Please design the base of a crab-shaped desk toy: belly, two claws, eight legs. Datum: table z 0, centre x = y = 0, face toward −y. 100 a year, used indoors.

- Cover above, sinks 0.9 mm when pressed: edge 53 × 44.5 (rear at y 23.1) at z 9.5, falling 3.5° rearward; skirt 47.6 × 39.8 (rear at y 20.3), 1.6 lower; chin 37 wide, forward of y −12, down to z 3.5.
- Sprung guide screws at (±16.5, −7) and (0, 16.3): shank 3, 90° head 4.8 across with a 0.6 rim, face at z 1.2. Springs under 4.5 mm clips stand at z 4.
- Circuit board underside z 8.3; screw heads, 4 across, at (±19, 3) down to z 6.7. Switches, 2.8 wide in x, at (0, −11.8) and (±15, 9.5). Under each goes an M3 × 4 thread-forming set screw, adjustable from below, with a 3 mm pad from z 4.85. Stop the board here after 0.9: 45 N front, 28 N each rear.
- Coin cell holder, 31 × 16 at (0, 2), down to z 2.8. Its cell, 20 across, overhangs it at front and rear, down to z 3.5.
- Sounder port at (8, 15).
- Limb tips take 30 N upward, within 90 × 75.

At 100 a year, with limbs curving out all round, this is a filament print in PLA, belly down, with supports under the limbs and under the belly's edge, which leaves the bed at only 26°.

The belly is 1.6 mm thick, which leaves the holder 0.3 mm when pressed. The edge stops 1.2 mm below the cover's, more than the stroke. Behind each row of limbs the wall is filled into a solid haunch, and the legs start inside it, so 30 N at a tip doesn't bend a thin wall. The claws hold it too: a claw's tip is 20 mm from where its arm leaves the belly, so the arm takes 30 × 20 = 600 N mm. At 9.5 wide and 8 high, an oval of π/32 × 9.5 × 8² = 60 mm³, that is about 10 MPa, and PLA breaks near 50.

Each guide is a 7.6 mm boss with a 3.4 mm bore, only 1.5 mm long so that the screw can tilt. Its 45° seat prints without support.

The switch posts are 6.4 mm across, with a 2.55 mm pilot for the set screw. Two horns at z 7.4, 4 mm apart, pass the switch and catch the board. The front pair has 8.4 mm², so 45 N gives 5.3 MPa.

A low fence screens the cell from the gap under the chin. Four slots, 1.8 × 7 mm, let the sound out through the rear slope.

CAD program (FreeCAD, mm):

```python
"""Bottom."""

import math
import FreeCAD as App
import Part
from FreeCAD import Vector

RIM_TILT = 3.5
RIM_Z = 10.4
HEIGHT = 20.3
SKIN = [
    (0, 18, -12.5, 14, 2.5, -0.1, 0),  # belly
    (1.6, 21.2, -15.8, 17.6, 2.5, -0.1, 0.5),
    (4.2, 24.2, -19, 20.6, 2.5, -0.1, 1.5),
    (7.2, 26, -20.7, 22.4, 2.5, -0.1, 2.8),
    (9.2, 26.6, -21.3, 23.1, 2.5, -0.1, RIM_TILT),
    (RIM_Z, 26.3, -21.5, 23.4, 2.5, -0.1, RIM_TILT),
    (11.7, 24.9, -20.7, 23.2, 2.5, -0.15, 3.2),
    (14.2, 22.2, -18.5, 22, 2.3, -0.2, 2),
    (17, 18.8, -14.9, 19.2, 2.1, -0.2, 0.5),
    (19.2, 14.4, -10.4, 12.4, 2, -0.15, 0),
    (HEIGHT, 8.7, -6, 3.5, 2, -0.05, 0),
]
WALL = 1.6
BOTTOM_ROOM = [
    (WALL, 17.8, -12.4, 13.8, 2.5, -0.1, 0),
    (2.9, 20.2, -14.7, 16.6, 2.5, -0.1, 0.6),
    (5.1, 23, -17.6, 19.3, 2.5, -0.1, 1.7),
    (7.6, 24.7, -19.3, 21.1, 2.5, -0.1, 2.9),
    (11, 25.1, -19.7, 21.6, 2.5, -0.1, RIM_TILT),
]
HAUNCH_END = (10, 12.5)  # behind each row of limbs the wall is filled from guide to post and on to this corner, up to the skirt
SEAM_Z = 9.5  # the shell's underside, at y = 0
SEAM_GAP = 1.2  # more than a hairline, to outlast the stroke and the scatter of two prints
SIDE_GAP = 0.6  # beside the chin
CHIN_W = 37
CHIN_Y = -12
LIP_Z = 2.2  # the bottom's edge under the chin
SKIRT_DEPTH = 1.6
FENCE = [(20.8, -15.5, 17.3, 2.5, -0.1), (19.6, -14.3, 16.1, 2.5, -0.1)]  # outside and inside of the wall that screens the cell from the gap under the chin
FENCE_Z = 4.2
ARM = dict(root=(21, 0), heading=-79, ends=(4, 4), full=(3.2, 2.6), lean=0, rows=[
    (0, 0.6, 4, 4, 4.7, 6.8), (6.5, 1.4, 4.5, 4.5, 4.9, 7.5), (13, 0.6, 4.8, 4.8, 5.1, 8.1), (20, -1, 4, 4, 5.1, 7.8)])
PALM = dict(root=(28, -11.5), heading=-122, ends=(8, 3.6), full=(3, 2.2), lean=0, rows=[  # with the outer finger
    (0, -0.2, 4.6, 3.5, 4.7, 8), (3.6, 1, 5.8, 3.9, 4.7, 9.2), (7, 2.2, 6.8, 4.2, 4.8, 10), (10, 2.9, 5.6, 4.4, 4.9, 10.2),
    (13, 2.8, 1.8, 4.9, 5, 9.8), (16.4, 1.9, 1.3, 5.3, 5.1, 8.8), (20.2, 0.4, 1.2, 4.7, 5.3, 7), (24, -1.5, 1.1, 2.7, 5.6, 4.3)])
FINGER = dict(root=(26, -15.2), heading=-140, ends=(4, 3), full=(2.2, 4.5), lean=-0.25, rows=[
    (0, 0, 3.4, 3.2, 5, 7.8), (5, -0.7, 4.2, 3.6, 5.1, 8.2), (10, -0.8, 4.1, 2.6, 5.3, 7.3), (15, 0, 3.5, 1.5, 5.7, 6), (19.6, 1.2, 1.4, 0.9, 6.1, 3.4)])
LEGS = [
    dict(root=(16.8, 6.2), heading=-33, ends=(0, 3), full=(4, 3.6), lean=0.3, rows=[
        (0, -1.3, 3.6, 3.6, 3.6, 6.8), (5, 0.7, 2.7, 2.7, 3.8, 6.4), (11, 2.9, 2.6, 2.8, 3.8, 6.5), (17, 2.6, 2.8, 2.9, 3.6, 7.2), (23.4, -1.8, 2.3, 2.4, 3.8, 5)]),
    dict(root=(14.1, 5.9), heading=13, ends=(0, 2.2), full=(4.4, 3.6), lean=-0.1, rows=[
        (0, -1.2, 4.2, 4.2, 3.6, 6.8), (5, 0.2, 3.2, 3.2, 3.9, 6.9), (11.5, 1.9, 2.3, 2.3, 4.7, 6.1), (18.5, 2.2, 2.3, 2.3, 4.7, 6.7), (25, -0.7, 2.1, 2.1, 3.5, 5)]),
    dict(root=(14.1, 8.8), heading=61, ends=(0, 3.4), full=(2.6, 2.6), lean=0.2, rows=[
        (0, 1.5, 4.6, 4.6, 3.5, 6.6), (6, 0, 3.8, 3.8, 3.7, 6.8), (12.5, -1.9, 2.9, 2.9, 4.1, 6.2), (19, -2.1, 2.9, 3, 3.1, 5.8), (25.7, 1.6, 2.7, 2.7, 2, 4.8)]),
    dict(root=(12, 11.1), heading=80, ends=(0, 3), full=(2.6, 2.6), lean=0, rows=[
        (0, 0.4, 4, 3, 3.5, 6.6), (6, -0.6, 3.4, 3, 3.7, 6.6), (11.3, -2.5, 2.6, 2.7, 4, 6.3), (16.6, -2.4, 2.5, 2.5, 4.4, 7), (22, 1.6, 2.4, 2.4, 4, 7.4)]),
]
SWITCH_H = 1.9
PAD_T = 1.5
SCREW_HEAD_D = 4
SCREW_HEAD_H = 1.6
CLIP_D = 4.5
ADJUSTER_D = 3
ADJUSTER_L = 4
LEAD_IN, EDGE = 0.3, 0.2
BOARD_T = 1.2
BOARD_TOP = 9.5
BOARD_Z = BOARD_TOP - BOARD_T
FIXING_X = 19
FIXING_Y = 3
GUIDE_X, GUIDE_FRONT_Y, GUIDE_REAR_Y = 16.5, -7, 16.3
GUIDES = [(-GUIDE_X, GUIDE_FRONT_Y), (GUIDE_X, GUIDE_FRONT_Y), (0, GUIDE_REAR_Y)]
GUIDE_D, GUIDE_TOP, GUIDE_PLAY = 7.6, 4, 0.4
SHANK_D, HEAD_D, HEAD_RIM, HEAD_Z = 3, 4.8, 0.6, 1.2  # a 90 degree head, which stays clear of the table when pressed
SWITCH_X, SWITCH_REAR_Y, SWITCH_FRONT_Y = 15, 9.5, -11.8
SWITCHES = [(0, SWITCH_FRONT_Y), (-SWITCH_X, SWITCH_REAR_Y), (SWITCH_X, SWITCH_REAR_Y)]
STROKE, SWITCH_GAP = 0.9, 0.05
PAD_Z = BOARD_Z - SWITCH_H - SWITCH_GAP - PAD_T
POST_D, POST_TOP, HORN_GAP, HORN_H = 6.4, BOARD_Z - STROKE, 4, 1.8
PAD_BORE_D, PAD_BORE_Z, PILOT_D = 3.8, 4, 0.85 * ADJUSTER_D
GRILLE_X, GRILLE_Y, GRILLE_W, GRILLE_L, GRILLE_PITCH = 6.8, 14.4, 1.8, 7, 3
FAR = 100  # past the whole crab
SIDES = (-1, 1)


def between(rows, place):
    """The row at any place from 0 (the first) to len(rows) - 1, on natural cubic splines through all of them."""
    k = min(int(place), len(rows) - 2)
    t, row = place - k, []
    for column in zip(*rows):
        bend = [0] * len(column)
        for _ in range(20):
            for i in range(1, len(column) - 1):
                bend[i] = (6 * (column[i - 1] - 2 * column[i] + column[i + 1]) - bend[i - 1] - bend[i + 1]) / 4
        row.append((1 - t) * column[k] + t * column[k + 1] - t * (1 - t) * ((2 - t) * bend[k] + (1 + t) * bend[k + 1]) / 6)
    return row


def place_of(rows, value, column=0):
    """The place at which a column, rising or falling, has that value."""
    low, high = 0, len(rows) - 1
    rising = rows[-1][column] > rows[0][column]
    for _ in range(24):
        middle = (low + high) / 2
        low, high = (middle, high) if (between(rows, middle)[column] < value) == rising else (low, middle)
    return middle


def superellipse(angle, full):
    """A point of the unit superellipse; the angle runs anticlockwise from -y."""
    u, v = math.sin(math.radians(angle)), -math.cos(math.radians(angle))
    radius = (abs(u) ** full + abs(v) ** full) ** (-1 / full)
    return radius * u, radius * v


def oval_point(angle, half_width, front, rear, full, shift):
    u, v = superellipse(angle, full)
    return Vector(half_width * u, (front + rear) / 2 + (rear - front) / 2 * (v + shift * (1 - v * v)), 0)


def closed_curve(points):
    curve = Part.BSplineCurve()
    curve.interpolate(Points=points, PeriodicFlag=True, Parameters=[float(i) for i in range(len(points) + 1)])
    return Part.Wire([curve.toShape()])


def oval(sizes, placement=App.Placement()):
    return closed_curve([placement.multVec(oval_point(angle, *sizes)) for angle in range(-165, 195, 15)])


def tilted(z, tilt=RIM_TILT):
    return App.Placement(Vector(0, 0, z), App.Rotation(Vector(1, 0, 0), -tilt))


def space_below(placement):
    """A block that fills everything under a plane."""
    block = Part.makeBox(4 * FAR, 4 * FAR, 2 * FAR, Vector(-2 * FAR, -2 * FAR, -2 * FAR))
    return block.transformed(placement.toMatrix())


def unified(shape):
    """The shape with neighbouring faces and edges joined where they share a surface or curve."""
    tool = Part.ShapeUpgrade.UnifySameDomain(shape, True, True, True)
    tool.build()
    return tool.shape()


def make_body(rows):
    """The skin, or a room in it, lofted through level and tilted ovals."""
    sections = []
    for step in range(3 * len(rows) - 2):
        z, *sizes, tilt = between(rows, step / 3)
        sections.append(oval(sizes, tilted(z, tilt)))
    return Part.makeLoft(sections, True, False, False, 8)


def make_limb(root, heading, ends, full, lean, rows):
    """A leg, arm or finger, lofted through upright sections that shrink into its rounded ends."""
    turn, length = App.Rotation(Vector(0, 0, 1), heading), rows[-1][0]
    along, across = turn.multVec(Vector(1, 0, 0)), turn.multVec(Vector(0, 1, 0))
    sections = []
    for angle in range(3, 180, 6):
        distance = length * (1 - math.cos(math.radians(angle))) / 2
        _, ridge, right, left, middle, height = between(rows, place_of(rows, distance))
        size = math.prod(math.sqrt(1 - max(1 - gone / end, 0) ** 3) for gone, end in zip((distance, length - distance), ends) if end)
        unit = [superellipse(a, full[a % 360 < 180]) for a in range(-15, 345, 15)]
        points = [(ridge + size * (u * (left if u > 0 else right) + lean * v * height / 2), middle + size * v * height / 2) for u, v in unit]
        origin = Vector(root[0], root[1], 0) + along * distance
        sections.append(closed_curve([origin + across * x + Vector(0, 0, z) for x, z in points]))
    return Part.makeLoft(sections, True, False, False, 8)


def make_slot(start, end, width, height):
    """An upright slot with round ends about two points."""
    out = (end - start).normalize() * (width / 2)
    side = Vector(-out.y, out.x, 0)
    outline = Part.Wire([
        Part.LineSegment(start - side, end - side).toShape(),
        Part.Arc(end - side, end + out, end + side).toShape(),
        Part.LineSegment(end + side, start + side).toShape(),
        Part.Arc(start + side, start - out, start - side).toShape(),
    ])
    return Part.Face(outline).extrude(Vector(0, 0, height))


def make_guide_hole():
    """A well for the guide screw's head, the cone that it sits in, and the bore for its shank."""
    well, bore, seat = (HEAD_D + GUIDE_PLAY) / 2, (SHANK_D + GUIDE_PLAY) / 2, HEAD_Z + HEAD_RIM - GUIDE_PLAY / 2
    points = [(0, 0), (well + LEAD_IN, 0), (well, LEAD_IN), (well, seat), (bore, seat + well - bore), (bore, GUIDE_TOP), (0, GUIDE_TOP), (0, 0)]
    profile = Part.Face(Part.makePolygon([Vector(x, 0, z) for x, z in points]))
    return profile.revolve(Vector(0, 0, 0), Vector(0, 0, 1), 360)


def make_bottom():
    """The belly with arms, claws and legs; inside it a haunch behind each row of limbs, three guides, and three posts for the switches."""
    limbs = make_limb(**ARM)
    for sizes in (PALM, FINGER, *LEGS):
        limbs = unified(limbs.fuse(make_limb(**sizes)))
    limbs = limbs.cut(space_below(App.Placement()))  # flat soles

    # the fence, from the front post to the front guides
    outside, inside = [Part.Face(oval(sizes)).extrude(Vector(0, 0, FENCE_Z)) for sizes in FENCE]
    fence = outside.cut(inside).cut(Part.makeBox(2 * FAR, 2 * FAR, 2 * FAR, Vector(-FAR, GUIDE_FRONT_Y, -FAR)))
    posts = unified(fence.multiFuse([Part.makeCylinder(POST_D / 2, POST_TOP, Vector(x, y, 0)) for x, y in SWITCHES]))

    corners = [(GUIDE_X, -FAR), (FAR, -FAR), (FAR, FAR), (HAUNCH_END[0], FAR), HAUNCH_END, (GUIDE_X, SWITCH_REAR_Y), (GUIDE_X, -FAR)]
    haunch = Part.Face(Part.makePolygon([Vector(x, y, 0) for x, y in corners])).extrude(Vector(0, 0, SEAM_Z))
    haunches = haunch.fuse(haunch.mirror(Vector(0, 0, 0), Vector(1, 0, 0)))
    haunches = haunches.common(space_below(tilted(SEAM_Z - SKIRT_DEPTH - SEAM_GAP)))
    for x, y, z, d in ((FIXING_X, FIXING_Y, BOARD_Z - SCREW_HEAD_H - SEAM_GAP, SCREW_HEAD_D), (GUIDE_X, GUIDE_FRONT_Y, GUIDE_TOP, CLIP_D)):
        # room for the board's screws, and for the springs
        haunches = unified(haunches.cut(make_slot(Vector(-x, y, z), Vector(x, y, z), d + 2 * SIDE_GAP, SEAM_Z)))

    room = unified(make_body(BOTTOM_ROOM).cut(haunches))
    room = unified(room.cut(posts))

    chin_room = make_body([(z - SEAM_GAP, half + SIDE_GAP, front - SIDE_GAP, *rest) for z, half, front, *rest in SKIN])
    chin_room = unified(chin_room.common(Part.makeBox(CHIN_W + 2 * SIDE_GAP, FAR, FAR, Vector(-CHIN_W / 2 - SIDE_GAP, CHIN_Y + SIDE_GAP - FAR, LIP_Z))))
    chin_room = unified(chin_room.cut(posts))

    bottom = make_body(SKIN).common(space_below(tilted(SEAM_Z - SEAM_GAP)))
    bottom = unified(bottom.multiFuse([limbs, limbs.mirror(Vector(0, 0, 0), Vector(1, 0, 0))]))
    bottom = unified(bottom.cut(chin_room))
    bottom = unified(bottom.cut(room))
    bottom = unified(bottom.multiFuse([Part.makeCylinder(GUIDE_D / 2, GUIDE_TOP, Vector(x, y, 0)) for x, y in GUIDES]))
    for x, y in GUIDES:
        bottom = bottom.cut(make_guide_hole().translated(Vector(x, y, 0)))
    for x, y in SWITCHES:
        bottom = bottom.cut(Part.makeCylinder(PILOT_D / 2, POST_TOP, Vector(x, y, 0)))
        bottom = bottom.cut(Part.makeCone(ADJUSTER_D / 2 + EDGE, PILOT_D / 2, PAD_Z - ADJUSTER_L, Vector(x, y, 0)))
        bottom = bottom.cut(Part.makeCylinder(PAD_BORE_D / 2, POST_TOP, Vector(x, y, PAD_BORE_Z)))
        # leaves a horn on each side of the switch
        bottom = bottom.cut(Part.makeBox(HORN_GAP, POST_D, POST_TOP, Vector(x - HORN_GAP / 2, y - POST_D / 2, POST_TOP - HORN_H)))
    reach = Vector(0, (GRILLE_L - GRILLE_W) / 2, 0)
    for side in SIDES:
        for step in SIDES:
            middle = Vector(side * GRILLE_X + step * GRILLE_PITCH / 2, GRILLE_Y, 0)
            bottom = bottom.cut(make_slot(middle - reach, middle + reach, GRILLE_W, POST_TOP))
    return unified(bottom)


result = make_bottom()
Part.show(result)
```
